- Upright at one corner of the frame in a wheeled vacuum plasma cleaner; four make a set. Heights below are from its foot.
- Foot: stands on a base rail 40 mm wide. The roof sheet's underside is at 1568 mm.
- Cross beams, 40 mm square, meet its inner side with their centres at 671 and 1548 mm. They run to a like post, 958 mm away between axes. The chamber bears on the lower one 249 mm from each post's axis.
- The cabinet's 1 mm side skin lies against its outer side. A door jamb stands 24 mm from the post's axis, towards the cabinet's middle.
- Brackets 30 mm high, for a mounting plate of up to 10 kg, sit on the face towards that jamb, between 804 and 1444 mm.
- Load: 980 N down from the chamber at the lower beam (with its door open, take its 200 kg on two posts). When the machine is wheeled and stops hard, allow 100 N sideways there (0.2 g on 200 kg, shared by four).
- 240 a year, for indoor use.

Straight down, weight hardly loads this post: 980 N on some 225 mm² is 4 MPa. Bending matters more. The lower beam is welded on, so the weight on it can bring in up to 980 N x 249 mm x 709 / 958 = 181 N m. That is 66 MPa in a 40 x 40 x 1.5 tube, if the post below the beam took it all. Then comes the sideways jerk. If the joints higher up gave no help, 100 N x 671 mm = 67 N m would bend the foot, which is about 24 MPa. All together that stays under 100 MPa, and S235 yields at 235 MPa.

The 40 mm width matches the rail and the cross beams, so their faces come flush for welding. It also puts a flat side against the skin and leaves 4 mm to the door jamb.

The tube is sawn square to 1568 mm, which fills the height from rail to roof. It has no holes, since beams, brackets and skin are all welded on. The frame is powder coated after welding.

The part in OpenSCAD (millimetres):

```openscad
// Post, upright along z. The origin is at mid-length, so the foot is at z = -784.

$fn = 96;

HEIGHT = 1720;
SKIN = 1;
CASTER_H = 101;
CASTER_PLATE_T = 10;
TUBE = 40;
TUBE_WALL = 1.5;
TUBE_R = 3;
BASE_Z = CASTER_H + CASTER_PLATE_T;
POST_L = HEIGHT - SKIN - BASE_Z - TUBE;

module rounded_square(size, r) {
    offset(r = r)
        square(size - 2 * r, center = true);
}

module square_tube(length) {
    linear_extrude(height = length, center = true)
        difference() {
            rounded_square(TUBE, TUBE_R);
            rounded_square(TUBE - 2 * TUBE_WALL, TUBE_R - TUBE_WALL);
        }
}

square_tube(POST_L);
```
